A robot's forked arm piece has a hollow bridge, open toward the fork. Close it. Datum: the fork's hinge axis, x across, z toward the bridge.

- The hollow is 35 x 30 mm with 7 mm corners, and its ceiling is at z = 25.5. The fork's inner faces, at x = ±20, run into the bridge's underside at z = 20.2 with 7 mm radii. Carry that surface on; a body swings close beneath.
- Two 2 mm screws, 8 mm long, come down at y = ±11.4 with heads at z = 29.7, through a metal plate and recesses in the ceiling, 4.6 mm across and 0.6 mm deep. You are their nut. Pull: 50 N each.
- Three 1.1 mm cores come up a 4.2 mm groove in the left cheek and turn inward above you. Hide them. A cable tie, 1.8 mm wide, sits on them at x = -12 and must take their pull.
- A round pocket, 7.5 mm across, hangs from the ceiling at x = 17.6, down to z = 18.3. A box on its inner side, out to x = 9.2, hangs to z = 22.1.

15,000 a year.

Being the nut settles the layout. Two bosses of 4.4 mm stand on the plate and enter the ceiling's recesses, which centre the cover. The screws cut 4.4 mm of thread in 1.6 mm holes: 50 N over π x 2 x 4.4 = 28 mm² is under 2 MPa, light for ABS. Tightening them clamps cover, ceiling and metal plate together, so the cover needs no screws of its own.

The plate is 1.4 mm thick and fits the hollow with 0.15 mm of play a side. Its underside follows the fork's arch, so it thickens toward the cheeks.

On the left a tongue runs down into the groove to z = 15.2 and hides the cores where they turn. Its tip is 0.95 mm thick, and 0.65 mm of that stands proud of the cheek, since the cores fill the groove. There the arch's surface isn't carried on; the swinging body's rounded corner passes the tip with about 0.5 mm to spare.

Two pairs of small ribs hold the tie: one 1.9 mm apart for its band, one 2.7 mm for its head. A round cut-out clears the pocket.

The model, in build123d:

```python
"""Yoke cover."""

import math
from functools import cache
from build123d import *

YOKE_L = 30
WALL = 2
DRAFT = 0.6
PLAY = 0.1
PILOT = 1.6
BOSS = 4.4
GAP = 2.5
PLATE_SCREWS = ((0, 11.4), (0, -11.4))
LOCK_X = 17.6
LOCK_D = 5.4
LOCK_WALL = 0.95
YOKE_W = 46.4
YOKE_DEEP = 33.8
YOKE_FULL = 17
BRIDGE = 20.2
ARCH = 7
CHEEK_IN = 20
YOKE_ROOM, YOKE_COVER_T, YOKE_COVER_PLAY, GROOVE_W, TIE_X = (35, 30, 7), 1.4, 0.15, 4.2, -12
TONGUE_T = 0.95
SPIGOT = 0.6
TONGUE = ((-19.87, 15.2), (-19.85, 16.2), (-18.6, 19.3), (-15.6, 21.6))  # back of the tongue that hides the lead
CUT = Mode.SUBTRACT
FRONT = Plane.XZ


def lean(height, angle=DRAFT):
    return abs(height) * math.tan(math.radians(angle))


def drafted(figure, z0, z1, mode=Mode.ADD, on=Plane.XY, angle=DRAFT):
    """A prism of what figure() draws, full size at z0 and narrower toward z1."""
    root = Plane(on.offset(z0).origin, z_dir=on.z_dir * math.copysign(1, z1 - z0))
    with BuildSketch(on.offset(z0)) as sketch:
        figure()
    with BuildPart() as prism:
        extrude(sketch.sketch, abs(z1 - z0), dir=root.z_dir)
        if angle:
            draft(prism.faces() - prism.faces().filter_by(root), root, angle)
    add(prism.part, mode=mode)


def rounded(wide, deep, radius, z0, z1, grow=0, mode=Mode.ADD, angle=DRAFT):
    drafted(lambda: RectangleRounded(wide + 2 * grow, deep + 2 * grow, radius + grow), z0, z1, mode, angle=angle)


def oblong(x0, x1, y0, y1, mode=Mode.ADD):
    with Locations(((x0 + x1) / 2, (y0 + y1) / 2)):
        Rectangle(abs(x1 - x0), abs(y1 - y0), mode=mode)


def rib(x0, x1, y0, y1, z0, z1, mode=Mode.ADD, on=Plane.XY, angle=DRAFT):
    drafted(lambda: oblong(x0, x1, y0, y1), z0, z1, mode, on, angle)


def peg(d, z0, z1, spots=((0, 0),), mode=Mode.ADD, on=Plane.XY, angle=0):
    """Round bosses, of diameter d at z0; with an angle they narrow toward z1."""
    radii = (d / 2, d / 2 - lean(z1 - z0, angle))[:: 1 if z1 > z0 else -1]
    with Locations(*[on.location * Pos(x, y, (z0 + z1) / 2) for x, y in spots]):
        if angle:
            Cone(*radii, abs(z1 - z0), mode=mode)
        else:
            Cylinder(d / 2, abs(z1 - z0), mode=mode)


def bore(d, z0, z1, spots=((0, 0),), on=Plane.XY, angle=0):
    peg(d, z0, z1, spots, CUT, on, angle)


def yoke_arch(mode):
    """The room between the cheeks."""
    low, play = -YOKE_L, lean(YOKE_L + BRIDGE - ARCH)
    with BuildSketch(FRONT) as arch:
        half = CHEEK_IN - lean(BRIDGE - ARCH)
        Polygon((-half - play, low), (half + play, low), (half - lean(ARCH), BRIDGE), (lean(ARCH) - half, BRIDGE), align=None)
        fillet(arch.vertices().group_by(Axis.Y)[-1], ARCH)
    extrude(arch.sketch, YOKE_DEEP, both=True, mode=mode)


def tongue_lane(mode):
    """The strip of the yoke's cover behind which the lead passes."""
    rib(-YOKE_W / 2, TIE_X - 2.6, PLAY - GROOVE_W / 2, GROOVE_W / 2 - PLAY, BRIDGE + YOKE_COVER_T, TONGUE[0][1], mode)


@cache
def make_yoke_cover():
    """Closes the bridge and the top of the lead's groove from below, and takes the metal plate's screws."""
    top = BRIDGE + YOKE_COVER_T
    with BuildPart() as tongue:
        tongue_lane(Mode.ADD)
        with BuildSketch(FRONT):
            Polygon(*TONGUE, (0, top), (0, TONGUE[0][1]), align=None)
        extrude(amount=GROOVE_W, both=True, mode=Mode.INTERSECT)
    with BuildPart() as cover:
        rounded(*YOKE_ROOM, top, YOKE_FULL, -YOKE_COVER_PLAY)
        tongue_lane(CUT)
        add(tongue.part)
        yoke_arch(CUT)
        with BuildSketch(FRONT):  # the tongue's tip stands proud of the cheek
            (x0, z0), (x1, z1) = TONGUE[:2]
            Polygon((x0, z0), (x0 + TONGUE_T, z0), (x1 + TONGUE_T + 0.9, z1 + 1.8), (x1, z1), align=None)
        extrude(amount=GROOVE_W / 2 - 2 * PLAY, both=True)
        bore(LOCK_D + 2 * (2 * PLAY + LOCK_WALL), YOKE_FULL, top, [(LOCK_X, 0)], angle=DRAFT)  # room for the round pocket
        for s in (1, -1):  # forks for the tie that takes the lead's pull
            for half, y0, y1 in ((1.35, -4.2, -1.8), (0.95, 1.7, 3.2)):
                rib(TIE_X + s * half, TIE_X + s * (half + 1.1), y0, y1, top, top + 2.8)
        peg(BOSS, top, YOKE_L - GAP - WALL + SPIGOT, PLATE_SCREWS, angle=DRAFT)
        bore(PILOT, YOKE_L, BRIDGE + 1, PLATE_SCREWS)
    return cover.part


result = make_yoke_cover()
```
